- Seals and fixes the three crimped cores behind a connector's hard nose, before the outer grip is moulded.
- Datum: the nose's face and the cable's axis; depths run backward.
- The nose's back lies at 19.5 mm. From it a nylon skirt runs to 24.5, 19.6 x 12.6 inside and 22.2 x 15 outside, with three windows that this part should enter.
- The cover in the nose's back carries a nylon T, 11 wide and 2 thick, which stands between the crimps to 24. Its leg reaches 5.5 below the axis.
- Crimps at 22 to 26, bare strands to 27: two 7 to either side and 4.5 below the axis, one 4.5 above it.
- The 6.4 mm PVC jacket starts at 44.
- The outer grip, soft PVC, is 27.5 x 18 at 19.5 and narrows to 16.5 x 15 at 40. It must bond to this part, and its outline needs to stand 1.5 mm clear of it above and below.
- No openings down to live metal, no trapped air.
- 2,000,000 a year.

What seals here must also fuse to jacket and grip, so it is PVC, shot over the wired nose. It is hidden and stays uncoloured.

Its front, 21 x 14 mm, fills the skirt and enters the windows. Behind the skirt the top narrows quickly, because only the earth core lies there. The sides follow the cores inward, to 9 x 8.8 mm at 48, which seals 4 mm of jacket. Just behind the skirt about 1.6 mm is left for the grip above and below.

Between the two lower cores the section would be thick. An open flute 4.5 to 6.2 mm wide thins it from below, and its rear wall ramps out so that the second shot drives the air along.

The flanks have 2° of draft from a parting line at the cable's axis. The gate sits on that line at the widest flank.

The model, in CadQuery:

```python
"""Connector inner moulding."""

from math import cos, radians, sin, sqrt, tan
import cadquery as cq

DRAFT, SIDE_DRAFT, EDGE = 0.5, 2, 0.5
CABLE_D = 6.4
CORE_D, WIRE_D, CORE_PITCH_R = 2.1, 1.2, 1.35
CRIMP_L = 4
BARE = 1
STRIP_T = 0.5
CONTACT_CRIMP_W = 3
STRANDS_W, STRANDS_H = 1.4, 0.65  # under folded wings
TROUGH_R = 0.5
NOSE_H, NOSE_L = 15.8, 19.5
POLE_PITCH = 14
EARTH_OFFSET = 4
SOCKETS = {"Line": (POLE_PITCH / 2, -EARTH_OFFSET / 2, 180), "Neutral": (-POLE_PITCH / 2, -EARTH_OFFSET / 2, 180), "Earth": (0, EARTH_OFFSET / 2, 0)}  # y, z, the contact's turn
CORE_ANGLES = {"Line": 30, "Neutral": 150, "Earth": -90}  # where each core enters the jacket
FOLD_R, CHANNEL_W, CHANNEL_X, ROOF_Z, NECK_LEG = 1, 2.5, -16.9, 2.8, 1
NECK_X, CONTACT_CRIMP_X, CONNECTOR_JACKET_X = -20.5, -22, -44
CONTACT_WIRE_Z = ROOF_Z - STRANDS_H / 2
RECESS_H = 11
SKIRT_INSIDE, SKIRT_OUTSIDE = (19.6, 12.6, 3.9, 1.5), (22.2, 15, 4.6, 2.5)  # width, height, chamfer, radius
SKIRT_L, WINDOW_L, WINDOW_W, WINDOWS = 5, 3, 5, [(5, 3.5), (-5, 3.5), (0, -3.5)]  # y, and the z from which each is cut outward
BARRIER_W, BARRIER_T, BARRIER_L = 11, 2, 4.5
CONNECTOR_L = 63.5
CONNECTOR_INNER = [  # x, width, height, width of the top, z of the shoulder
    (-NOSE_L, 21, 14, 12.6, 2.8), (-25, 21, 14, 12.6, 2.8), (-27.5, 21, 13.2, 5.5, 1.2), (-31, 18, 12.6, 5, 1.2), (-38, 12, 9, 5, 1.5), (-48, 9, 8.8, 4, 1.9)]
CONNECTOR_FLUTE = [(1, -25.5, -30, 4.5), (-8, -25, -37, 6.5)]
INNER_R = 1.5
GATE_W, GATE_H, GATE_STUB = 2, 1.2, 0.5


def across(x):
    """The plane at x, with y to the right and z up."""
    return cq.Workplane("YZ", origin=(x, 0, 0))


def both_sides(half):
    """An outline from its half at +y."""
    return half + [(-y, z) for y, z in reversed(half)]


def polar(radius, angle):
    return radius * cos(radians(angle)), radius * sin(radians(angle))


def keyed_outline(x, width, height, corner, radius):
    """The C13 outline: two chamfers above, two radii below."""
    w, h = width / 2, height / 2
    return (
        across(x)
        .moveTo(w, radius - h)
        .lineTo(w, h - corner)
        .lineTo(w - corner, h)
        .lineTo(corner - w, h)
        .lineTo(-w, h - corner)
        .lineTo(-w, radius - h)
        .tangentArcPoint((radius, -radius))
        .lineTo(w - radius, -h)
        .tangentArcPoint((radius, radius))
        .close()
    )


def channel(x, leg, outside, inside, radius):
    """A roof of strip with both sides folded down, to leg below its folds."""
    outer, inner = outside / 2, inside / 2
    outer_r = radius + STRIP_T
    top, bottom = ROOF_Z + STRIP_T, ROOF_Z - radius - leg
    return (
        across(x)
        .moveTo(-outer, bottom)
        .lineTo(-outer, top - outer_r)
        .tangentArcPoint((outer_r, outer_r))
        .lineTo(outer - outer_r, top)
        .tangentArcPoint((outer_r, -outer_r))
        .lineTo(outer, bottom)
        .lineTo(inner, bottom)
        .lineTo(inner, ROOF_Z - radius)
        .tangentArcPoint((-radius, radius))
        .lineTo(radius - inner, ROOF_Z)
        .tangentArcPoint((-radius, -radius))
        .lineTo(-inner, bottom)
        .close()
    )


def crimp(width):
    """Two wings folded over the strands, with the strands in them."""
    half = STRANDS_H / 2 + STRIP_T
    w, wing = width / 2, width / 2 - half
    z = CONTACT_WIRE_Z
    valley = z - sqrt(half**2 - wing**2)
    return (
        across(CONTACT_CRIMP_X)
        .moveTo(-w, z)
        .lineTo(-w, z + half - STRIP_T)
        .tangentArcPoint((STRIP_T, STRIP_T))
        .lineTo(w - STRIP_T, z + half)
        .tangentArcPoint((STRIP_T, -STRIP_T))
        .lineTo(w, z)
        .threePointArc((wing, z - half), (0, valley))
        .threePointArc((-wing, z - half), (-w, z))
        .close()
        .extrude(-CRIMP_L)
    )


def make_contact():
    """The neck, the bell mouth and the crimp."""
    neck_sizes = (NECK_LEG, CHANNEL_W + 2 * STRIP_T, CHANNEL_W, FOLD_R)
    neck = channel(NECK_X, *neck_sizes).extrude(CHANNEL_X - NECK_X)
    # The crimp tool's bell mouth gathers the neck's sides into the closed barrel, so that 3 mm2 of metal run through
    throat = channel(CONTACT_CRIMP_X, STRANDS_H, CONTACT_CRIMP_W, STRANDS_W, TROUGH_R)
    mouth = cq.Solid.makeLoft([channel(NECK_X, *neck_sizes).val(), throat.val()])
    return neck.union(cq.Workplane(obj=mouth)).union(crimp(CONTACT_CRIMP_W))


def flute(rows):
    """A trough under an inner moulding, between line and neutral. It runs out to the rear, so that the second shot sweeps the air from it."""
    sections = [
        cq.Sketch().rect(front - rear, width).vertices().fillet(INNER_R).moved(cq.Location(((front + rear) / 2, 0, z)))
        for z, front, rear, width in rows
    ]
    return cq.Workplane("XY").placeSketch(*sections).loft()


def lead(pole, early, late):
    """A stripped core: its wire, bare behind the crimp, and the core that curves into the jacket."""
    y, z, turn = SOCKETS[pole]
    z += CONTACT_WIRE_Z * cos(radians(turn))
    a = cq.Vector(CONTACT_CRIMP_X - CRIMP_L - BARE, y, z)
    b = cq.Vector(CONNECTOR_JACKET_X, *polar(CORE_PITCH_R, CORE_ANGLES[pole]))
    run = cq.Vector(b.x - a.x, 0, 0)
    wire = across(a.x).moveTo(y, z).circle(WIRE_D / 2).extrude(BARE)
    fan = cq.Edge.makeBezier([a, a + run * early, b - run * late, b])
    core = cq.Workplane(cq.Plane(a, (0, 1, 0), (-1, 0, 0))).circle(CORE_D / 2).sweep(cq.Workplane(obj=fan))
    return [wire, core]


def window(y, z, height=NOSE_H / 2):
    """A window through the skirt, from z outward."""
    return (
        cq.Workplane("XY", origin=(-NOSE_L - WINDOW_L / 2, y, z))
        .rect(WINDOW_L, WINDOW_W)
        .extrude(height if z > 0 else -height)
    )


def make_skirt():
    """A skirt that keeps live metal 5 from the seam between nose and grip. The PVC runs through the skirt's windows and locks the nose to the grip."""
    rear = -NOSE_L - SKIRT_L
    grow = SKIRT_L * tan(radians(DRAFT))
    width, height, corner, radius = SKIRT_INSIDE
    # The inside is widest at the rear, and is cut from there out through the front
    inside = keyed_outline(
        rear, width + 2 * grow, height + 2 * grow, corner + (2 - sqrt(2)) * grow, radius + grow
    ).extrude(2 * SKIRT_L, taper=DRAFT)
    skirt = keyed_outline(rear, *SKIRT_OUTSIDE).extrude(SKIRT_L).cut(inside)
    for y, z in WINDOWS:
        skirt = skirt.cut(window(y, z))
    return skirt


def barrier():
    """A T on the cover's back, which parts the three crimps and by which the cover is pushed home."""
    return (
        cq.Workplane(cq.Plane((-NOSE_L, 0, 0), (0, -1, 0), (-1, 0, 0)))
        .rect(BARRIER_W, BARRIER_T)
        .extrude(BARRIER_L, taper=DRAFT)
        .moveTo(0, -RECESS_H / 4)
        .rect(BARRIER_T, RECESS_H / 2)
        .extrude(BARRIER_L, taper=DRAFT)
    )


def inner_section(x, width, height, top, shoulder):
    lean = tan(radians(SIDE_DRAFT))
    outline = both_sides([((width - height * lean) / 2, -height / 2), (width / 2, 0), (width / 2 - shoulder * lean, shoulder), (top / 2, height / 2)])
    wire = cq.Wire.makePolygon([cq.Vector(x, y, z) for y, z in outline], close=True)
    return wire.fillet2D(INNER_R, [v for v in wire.Vertices() if abs(v.Z) > EDGE])


def connector_inner_shape():
    body = cq.Solid.makeLoft([inner_section(*row) for row in CONNECTOR_INNER], ruled=True)
    return cq.Workplane(obj=body).cut(flute(CONNECTOR_FLUTE))


moulding = connector_inner_shape().cut(make_skirt()).cut(barrier())

# The stub of the cover's gate
stub = cq.Workplane("XY", origin=(-NOSE_L - GATE_H / 2, 0, -RECESS_H / 2)).box(
    GATE_H + GATE_STUB, GATE_W + GATE_STUB, 2 * GATE_STUB
)
moulding = moulding.cut(stub)

# Contacts
contact = make_contact()
for y, z, turn in SOCKETS.values():
    moulding = moulding.cut(contact.rotate((0, 0, 0), (1, 0, 0), turn).translate((0, y, z)))

# The room that the stripped end of the cable takes
jacket = across(CONNECTOR_JACKET_X).circle(CABLE_D / 2).extrude(-CONNECTOR_L - CONNECTOR_JACKET_X)
moulding = moulding.cut(jacket)
for pole in SOCKETS:
    for part in lead(pole, *((0.45, 1) if pole == "Earth" else (0.3, 0.2))):
        moulding = moulding.cut(part)

result = moulding
```
